In this pipette the head turns under the handle, and a thumb rod in the handle has to push an ejector on the head at any angle. Your part carries that push. Datum: the top of the ejector's saddle at rest, on the neck's axis, z up.

The neck is 14 across and free from z = −18 upward. A hand nut, 21.4 across, surrounds it from z = 2 to 17.3 and stops your part on its way up; fingers must still reach the nut. The nut is hollow underneath, 17 wide and 5.5 deep. The saddle has a 16.9 hole, with a spring of 17.4 bore below it. The rod's foot is at x = 14.6, z = 13.5, with a funnel 3.1 wide that narrows to 1.9 and is 3.4 deep. It pushes 6 mm down with up to 45 N. The part must stay under the rod when the head turns, and must not jam. 5,000 a year.

The push comes 14.6 mm off the axis, so the danger is jamming. A ring jams when friction exceeds its length divided by twice the offset. A plain ring 2 mm thick would stick at 2 / 29.2 = 0.07. I therefore give it a sleeve 17.2 mm long, up into the nut's hollow and down through the saddle into the spring, which raises the limit to 0.59. It runs in grease on the neck.

A 2 mm ring between saddle and nut passes the force on. From it a curved wall about 2.3 mm thick climbs behind the nut, at least 0.35 mm clear of it, to a shelf under the rod. The left and the front stay open for the fingers.

A peg 1.5 mm across and 3 high stands in the rod's funnel and keeps the clip in place when the head turns.

The bent load path wants stiffness and toughness, hence PA6-GF30, injection moulded. The bore widens slightly upward to release the core.

The model, in OpenSCAD:

```openscad
// Ejector clip. A ring under the nut, and a wall that rises behind the nut to a shelf under the rod's foot. Origin on the support.

$fn = 96;
eps = 0.01;

HEAD_Z = 67;
HANDLE_Z = 155;
DRAFT = 0.7;
NECK_D = 14;
SUPPORT_TOP = 70;
// the clip's sleeve slides on the neck in PFPE grease
CLIP_SLEEVE = 16.6;
CLIP_GUIDE = [-10, 7.2];
CLIP_WALL_R = 13.6;
ROD_X = 14.6;
ROD_FOOT = 4.5;
PEG_D = 1.5;
PEG_H = 3;
NUT_AT = -16;
CLIP_SHELF = HANDLE_Z - ROD_FOOT - HEAD_Z - SUPPORT_TOP;
CLIP_RING = HANDLE_Z + NUT_AT - HEAD_Z - SUPPORT_TOP;

shelf = CLIP_SHELF;
ring = CLIP_RING;
low = CLIP_GUIDE[0];
high = CLIP_GUIDE[1];

// The centre of the circle through three points.
function arc_centre(a, b, c) =
    let (u = b - a, v = c - b,
         p = u * (a + b) / 2, q = v * (b + c) / 2,
         d = u[0] * v[1] - u[1] * v[0])
    [(p * v[1] - q * u[1]) / d, (u[0] * q - v[0] * p) / d];

// Points from a through b to c, on an arc that bulges to the left.
function left_arc(a, b, c, n = 32) =
    let (m = arc_centre(a, b, c), r = norm(a - m),
         from = atan2(m[1] - a[1], m[0] - a[0]),
         to = atan2(m[1] - c[1], m[0] - c[0]))
    [for (i = [0:n])
        i == 0 ? a : i == n ? c :
        let (t = from + (to - from) * i / n) m - r * [cos(t), sin(t)]];

// A profile of (r, z) points, revolved about Z.
module turned(points) {
    rotate_extrude() polygon(points);
}

// A polygon of (x, y) points, extruded from z0 to z1.
module slab(points, z0, z1) {
    translate([0, 0, z0]) linear_extrude(z1 - z0) polygon(points);
}

// A convex slab whose sides lean in by the draft.
module drafted_slab(points, z0, z1) {
    hull() {
        slab(points, z0 - eps, z0);
        translate([0, 0, z1 - eps])
            linear_extrude(eps)
                offset(delta = -(z1 - z0) * tan(DRAFT)) polygon(points);
    }
}

// The room that the clip's wall leaves for the nut.
module nut_room() {
    turned([[0, -eps], [11.05, -eps], [11.05, 0], [11.25, 20], [0, 20]]);
}

// The space under the shelf, outside the curve from the ring to the shelf's edge.
module under_shelf() {
    rotate([90, 0, 0])
        linear_extrude(30, center = true)
            polygon(concat(
                left_arc([10.5, ring], [11.9, 9], [15.4, shelf - 0.5]),
                [[15.4, 18], [18, 18], [18, -1], [10.5, -1]]));
}

// The clip has no wall to the left of the nut, and none in front of it.
module clip_open_sides() {
    rotate([90, 0, 0])
        linear_extrude(30, center = true)
            polygon([[-15, -1], [-6.5, -1], [-6.5, 0], [-7, shelf], [-7, shelf + 1], [-15, shelf + 1]]);
    translate([-15, 0, 0])
        rotate([90, 0, 90])
            linear_extrude(33)
                polygon([[6, -1], [4.2, 8], [-2, 11.3], [-2, 18], [-15, 18], [-15, -1]]);
}

module wall() {
    difference() {
        union() {
            difference() {
                cylinder(r1 = CLIP_WALL_R - 0.25, r2 = CLIP_WALL_R, h = shelf);
                nut_room();
            }
            slab([[11.6, -2], [15.6, -2], [15.6, 4], [11.9, 7.3], [10, 7.3]], shelf - 4, shelf);
            drafted_slab([[11, 3], [12.7, 3], [10.4, 8], [8.3, 8]], shelf, shelf + 3);
        }
        under_shelf();
        clip_open_sides();
    }
}

module peg() {
    translate([ROD_X, 0, shelf])
        turned([[0, -eps], [PEG_D / 2, -eps], [PEG_D / 2, 0], [PEG_D / 2 - 0.05, PEG_H - 1], [0.2, PEG_H], [0, PEG_H]]);
}

module clip() {
    difference() {
        union() {
            wall();
            // The floor between the ring and the wall
            intersection() {
                cylinder(d = 23.2, h = ring);
                translate([-6.4, 5.9, -1]) cube([10.3 + 6.4, 15 - 5.9, ring + 2]);
            }
            turned([[0, low], [8.18, low], [CLIP_SLEEVE / 2, 0], [10.5, 0],
                    [10.5, ring], [CLIP_SLEEVE / 2, ring], [8.23, high], [0, high]]);
            peg();
        }
        turned([[0, low - eps], [NECK_D / 2 + 0.08, low - eps], [NECK_D / 2 + 0.08, low],
                [NECK_D / 2 + 0.24, high], [NECK_D / 2 + 0.24, high + eps], [0, high + eps]]);
    }
}

clip();
```
